When a chamber's door rolls shut, a nitrogen pipe on the door plugs itself into the fixed pipework. This is the fixed half.

- Datum: the socket's mouth.
- The plug is 69.6 in diameter, with a tip that tapers to 63. Shut, the tip reaches 127 deep.
- A spring-energised PTFE seal on the plug stands from 93 to 99 deep. It wants a smooth bore of 70.
- The plug may arrive 5 off the axis.
- A bracket of 12 plate holds the socket from 30 to 42 behind the mouth. Its hole is cut to suit, and it is welded on.
- A bellows, 112 outside and 81 inside, is welded to the back, 200 from the mouth.
- Liquid nitrogen at up to 3 bar; hundreds of couplings.
- Two a year.

The mouth has to catch the plug, so it opens to 90 and tapers to 70 over a depth of 25. Against a tip of 63 that catches (90 - 63) / 2 = 13.5 off the axis, well over the 5 asked.

The bore of 70 runs from 25 to 145, which holds the seal's place and leaves 18 beyond the tip. It is finished in one pass from the mouth, so no step crosses the seal's path. Behind it the bore widens to 80, close to the bellows' own.

Pressure asks for hardly any wall. I still leave 25 round the seal's bore, with an outside diameter of 120, because a bracket is welded on beside it and a thin ring would be drawn out of round. The outside also covers the bellows' end of 112 and leaves a ledge for its weld.

It is 304L, turned from hollow bar: tough in the cold, and weldable to both neighbours.

CAD program (FreeCAD, mm):

```python
"""Coupling socket."""

import FreeCAD as App
import Part
from FreeCAD import Vector

SOCKET_Y = (0, 200)


def turned(profile):
    """Revolves corners (diameter, z) about z."""
    points = [Vector(d / 2, 0, z) for d, z in profile]
    face = Part.Face(Part.makePolygon(points + points[:1]))
    return face.revolve(Vector(0, 0, 0), Vector(0, 0, 1), 360)


def make_coupling_socket():
    length = SOCKET_Y[1] - SOCKET_Y[0]
    return turned([(90, 0), (120, 0), (120, length), (80, length), (80, length - 45), (70, length - 55), (70, 25)])


result = make_coupling_socket()
Part.show(result)
```
